On each side of a 15 t floor jack, a levelling link swings on a journal fixed to the frame; design that journal piece, 2,000 a year. Measured inward from the side plate's outer face, the 12 mm plate and a 10 mm doubler behind it (both structural steel, each with a 70 mm hole) end at 22 mm, and the link, 20 mm thick with a 50.3 mm bore, runs from 22.5 to 42.5 mm. The lifting arm's tail sweeps past at 57 mm. The link swings through 62° and pushes or pulls with up to 84 kN when the load sits off centre; it must not slide off. The jack works in wet, gritty yards.

The link's force acts outside the plates, so the piece is a cantilever and its root decides the design. It is turned from S355, which welds to the frame and is powder coated with it, the journal masked.

The 69.6 mm body fills both plates. It stands 6 mm proud outside for a fillet weld, and a 5 mm bevel inside takes the weld to the doubler. The shoulder lies 4 mm below the doubler's face, which leaves room for an R4 root that ends 0.5 mm short of the link.

The journal is 49.9 mm. With the load 10.5 mm from the end of the root, plain bending is 84 kN × 10.5 / 12,200 mm³ = 72 MPa. The peak in the root's skin is much higher: I estimate first yield at about 76 kN, so this spot needs a proof test. A groove at 43 mm takes a standard 50 mm circlip. The end is at 50 mm, 7 mm clear of the arm.

The model, in OpenSCAD:

```openscad
// Frame stud. z = 0 is the side plate's outer face. Its body is welded there with a fillet, and to the doubler in its bevel, flush.

$fn = 96;

PLAY = 0.4;
FIT = 0.1;
PLATE = 12;
BOSS_T = 10;
LINK_T = 20;
REAR_STUD_D = 50;
REAR_BODY = 70;
REAR_PROUD = 6;
REAR_ROOT = 4;
REAR_BEVEL = 5;
CLIPS = [[35, 33, 1.5], [40, 37.5, 1.75], [50, 47, 2]];  // DIN 471: shaft diameter, groove diameter and thickness

// Half section of a round piece about z, from [diameter, z] corners.
module half(points) {
    polygon([for (p = points) [p[0] / 2, p[1]]]);
}

function groove(d, root, start, width) =
    [[d, start], [root, start], [root, start + width], [d, start + width]];

// The fillet of radius r from a shoulder at z up to a journal of diameter d.
function root_fillet(d, z, r) =
    [for (a = [270 : -360 / $fn : 180]) [d + 2 * r * (1 + cos(a)), z + r * (1 + sin(a))]];

// The journal of a link that begins at start, and the groove of its circlip.
function stud_end(size, start) =
    let (
        d = size - FIT,
        clip = start + LINK_T + 1,
        ring = CLIPS[search(size, CLIPS)[0]],
        root = ring[1],
        thick = ring[2],
        end = clip + 3 * thick + 1
    )
    concat(groove(d, root, clip, thick + 0.1), [[d, end - 1], [d - 2, end], [0, end]]);

body = REAR_BODY - PLAY;
shoulder = PLATE + BOSS_T - REAR_ROOT;

module stud() {
    rotate_extrude()
        half(concat(
            [
                [0, -REAR_PROUD],
                [body - 2, -REAR_PROUD],
                [body, 1 - REAR_PROUD],
                [body, shoulder - REAR_BEVEL],
                [body - 2 * REAR_BEVEL, shoulder]
            ],
            root_fillet(REAR_STUD_D - FIT, shoulder, REAR_ROOT),
            stud_end(REAR_STUD_D, PLATE + BOSS_T)
        ));
}

stud();
```
